- Two of these join an arm to its neighbours: one to the suction cup that holds it, one to a laser's clamp ring. 40,000 a year.
- Datum: the ball's centre, with the shank along one axis.
- Sockets: two plates squeeze a 13 mm ball with 200 N, on bands 50° to 54° from an axis square to the shank.
- The plates' inner faces are 8.4 mm apart out to 10.5 mm from the datum. The shank must swing between them and lean at least 7° toward either.
- Thread: 1/4-20 UNC. The clamp ring's face is at 23 mm; the stud should enter it by 5 mm.
- A lock nut 6.4 mm long runs below the ring. Even with nut and ring run fully back, the tip must not pass 6.7 mm into the ring, where a barrel lies.
- The joint slips before 0.5 N m.

At 40,000 a year a ball on a shank is a cold-heading job: C10C steel, thread rolled, then black zinc.

The neck is 5.5 mm, the pitch diameter of 1/4-20, so the thread rolls up from the shank without turning. It also gives the lean: at the plates' edge a 5.5 mm neck reaches about 7.7°, where a full 6.35 mm shank would stop near 5.5°. Bending is worst at the thread's root, about 4.8 mm across: 500 N mm / 10.9 mm³ = 46 MPa. A 1 mm radius leads the neck into the ball.

The tip is at 28 mm, 5 mm into the ring. The thread covers only the last 13 mm, from 15 mm out. A nut run back to its end has its top at 21.4 mm, so the tip can enter the ring by 6.6 mm at most.

The heading punch leaves a flat 0.4 mm deep opposite the shank. It lies clear of the socket bands, even at full lean.

The model, in FreeCAD:

```python
"""Ball stud. Origin: the ball's centre."""

import FreeCAD as App
import Part
from FreeCAD import Vector

UNC_D = 6.35
NECK_D, NECK_R, STUD_L = 5.5, 1, 28
BALL_D, BALL_FLAT = 13, 0.4  # the flat is left by the heading punch
STUD_THREAD = 13  # it stops the lock nut before the stud's tip can reach the barrel

below_flat = Part.makeBox(
    2 * BALL_D, 2 * BALL_D, BALL_D, Vector(-BALL_D, -BALL_D, BALL_FLAT - 1.5 * BALL_D)
)
neck = Part.makeCylinder(NECK_D / 2, STUD_L)
thread = Part.makeCylinder(UNC_D / 2, STUD_THREAD, Vector(0, 0, STUD_L - STUD_THREAD))

stud = Part.makeSphere(BALL_D / 2).cut(below_flat).fuse(neck).removeSplitter()
neck_edges = [e for e in stud.Edges if BALL_D / 3 < e.CenterOfMass.z < BALL_D / 2]
stud = stud.makeFillet(NECK_R, neck_edges)
stud = stud.fuse(thread).removeSplitter()

result = stud
Part.show(result)
```
